On top of a stand's upright post, 45 mm in diameter, an exoskeleton is set down by its pelvis. I need the piece between the two.

Measure from the post's axis, x sideways. Two locating pins, 16 mm thick and threaded M8 from below, stand at x = ±40. Two hand knobs with M8 studs come from underneath at x = ±63 and hold the suit down. The suit's foot rests on top and covers x = ±73, from 20 mm in front of the axis to 18 mm behind it.

The suit's 280 N acts about 140 mm ahead of the post. A sideways push at its shoulders adds 38 N·m. The post is joined to the underside permanently and the pins must be replaceable. Yearly need: 100.

All this takes is a flat plate with four holes, so it is cut by laser from 8 mm S235, which also welds to the post.

At 156 × 60 mm it supports the suit's foot all round, with 10 mm corner radii so nobody catches a hip on it.

In a push, one knob pulls and the foot's far edge presses, 136 mm apart. That edge takes up to 38,000 / 136 + 280 = 560 N, 50.5 mm outside the post, which bends a 60 × 8 mm section with 44 MPa. The suit's overhang twists each side with about 17 MPa.

All four holes are 9 mm for M8 screws. That half millimetre all round lets the pins find the suit's own holes before they are tightened. The pins' screw heads stay 11 mm clear of the post, which leaves room for the weld.

CAD program (build123d, mm):

```python
"""Cradle."""

from build123d import *

CLEAR = {3: 3.4, 4: 4.5, 5: 5.5, 6: 6.6, 8: 9}


def grid(xs, ys, zs):
    return [(x, y, z) for x in xs for y in ys for z in zs]


def both(v):
    return (-v, v)


DOCK_X = 73
DOCK_PIN_X = 40
KNOB_X = 63
CRADLE_T = 8
X, Y, Z = (1, 0, 0), (0, 1, 0), (0, 0, 1)
HIGH = (Align.CENTER, Align.CENTER, Align.MAX)
ADD = Mode.ADD
CUT = Mode.SUBTRACT


def outline(*points):
    """A polygon; a third number rounds that corner."""
    area = sum(a[0] * b[1] - b[0] * a[1] for a, b in zip(points, points[1:] + points[:1]))
    with BuildSketch() as sketch:
        Polygon(*[p[:2] for p in (points if area > 0 else points[::-1])], align=None)
        for x, y, radius in (p for p in points if len(p) > 2):
            fillet(sketch.vertices().sort_by_distance((x, y, 0))[0], radius)
    return sketch.sketch


def rectangle(x0, x1, y0, y1, radius=0):
    return outline(*[(x, y, radius) if radius else (x, y) for x, y in ((x0, y0), (x1, y0), (x1, y1), (x0, y1))])


def prism(sketch, start, end, axis="z", mode=ADD):
    """Extrudes along an axis. The sketch's own axes are (x, y), (y, z) or (x, z)."""
    plane, way = {"z": (Plane.XY.offset(start), Z), "x": (Plane.YZ.offset(start), X), "y": (Plane.XZ.offset(-start), Y)}[axis]
    extrude(plane * sketch, amount=end - start, dir=way, mode=mode)


def facing(points, way):
    return Locations(*[Plane(p, z_dir=way) for p in points])


def drill(points, way, d, depth, mode=CUT):
    """Holes that open toward way."""
    with facing(points, way):
        Cylinder(d / 2, depth, align=HIGH, mode=mode)


with BuildPart() as cradle:
    prism(rectangle(-DOCK_X - 5, DOCK_X + 5, -30, 30, 10), 0, CRADLE_T)
    drill(grid(both(DOCK_PIN_X) + both(KNOB_X), [0], [CRADLE_T]), Z, CLEAR[8], CRADLE_T)

result = cradle.part
```
